- Supports the heels of both hands while a student drills a virtual tooth.
- Datum: the front face of an upright mounting plate, its centre line, and the underside of the rest.
- Working point of the drill: 90 mm ahead of the plate and 77 mm above the datum. Handpiece and fingers dip down between the hands, so about 70 mm of width must stay open there.
- From behind the plate: two M4 screws at ±52 mm, 5.5 mm up, reaching 12 mm out of its face.
- From below: two struts, 8 mm wide, centred at ±45 mm, each with an M3 screw 22 mm ahead of the plate that reaches 4 mm up. Each strut is 12 mm deep at the plate, is held to it by an M4 screw of its own, and bears under its rail to 100 mm out.
- Load: a student leaning with 300 N, at worst on the front edge.
- Bare skin, disinfectant, hours of use. One per machine, 150 machines a year.

The open middle makes the shape a U. Two rails, 28 mm wide, run forward from the plate and join in a half circle round a centre 107 mm out, a little ahead of the working point. That leaves 76 mm between them and gives the palm a place to lie from any side.

The rest is 11 mm thick and reaches 173 mm forward. With 300 N on the front edge, and no help counted from the struts, the rails see 300 × 173 = 51.9 N m at the plate, or about 50 MPa. 6061 carries that several times over.

It is milled from plate. The upper edges, inside and outside, are rounded to 4 mm because wrists lie across them for hours; the rear ends stay square against the mounting plate. The M4 screws in those ends would see 4.7 kN each if they were alone, so the struts below must share the moment. The M3 threads are blind, so the top wipes clean. Tumbling and black anodising finish it.

The part in CadQuery (millimetres):

```python
"""Hand rest, drawn where it stands in the machine: the mounting plate's front face is y = -252, forward is -y, the centre line is x = 0 and the underside is z = 833."""

import math
import cadquery as cq

SIDES = (1, -1)  # right, left
DECK_FRONT = -244
REST_Z, REST_T, REST_HALF, REST_RAIL, REST_CENTRE, REST_EDGE = 833, 11, 66, 28, -359, 4
REST_PLATE_T, STRUT_X, STRUT_T, STRUT_RAIL = 8, 41, 8, 12
REST_REAR = DECK_FRONT - REST_PLATE_T
RIB_X = 52
RIB_POST = 10

THREAD = {3: 0.5, 4: 0.7}
DRILL_POINT = 118


def tapped(d, length, below):
    """Cutter for a blind tapped hole from the origin along z, for a screw whose head sits below the mouth."""
    pitch = THREAD[d]
    r, pilot = d / 2, (d - pitch) / 2
    depth = length - below + 2 * pitch
    drilled = depth + 2 * pitch
    tip = pilot / math.tan(math.radians(DRILL_POINT / 2))
    return (
        cq.Workplane("XZ")
        .polyline([(0, -0.5), (r, -0.5), (r, depth), (pilot, depth), (pilot, drilled), (0, drilled + tip)])
        .close()
        .revolve(360, (0, 0), (0, 1))
    )


inner = REST_HALF - REST_RAIL
part = (
    cq.Workplane("XY", origin=(0, 0, REST_Z))
    .moveTo(-REST_HALF, REST_REAR)
    .lineTo(-REST_HALF, REST_CENTRE)
    .threePointArc((0, REST_CENTRE - REST_HALF), (REST_HALF, REST_CENTRE))
    .lineTo(REST_HALF, REST_REAR)
    .lineTo(inner, REST_REAR)
    .lineTo(inner, REST_CENTRE)
    .threePointArc((0, REST_CENTRE - inner), (-inner, REST_CENTRE))
    .lineTo(-inner, REST_REAR)
    .close()
    .extrude(REST_T)
    .faces(">Z")
    .edges("not >Y")
    .fillet(REST_EDGE)
)

rest_hole = tapped(4, 30, RIB_POST + REST_PLATE_T).rotate((0, 0, 0), (1, 0, 0), 90)
strut_hole = tapped(3, 16, STRUT_RAIL)
for s in SIDES:
    part = part.cut(rest_hole.translate((s * RIB_X, REST_REAR, REST_Z + REST_T / 2)))
    part = part.cut(strut_hole.translate((s * (STRUT_X + STRUT_T / 2), -274, REST_Z)))

result = part
```
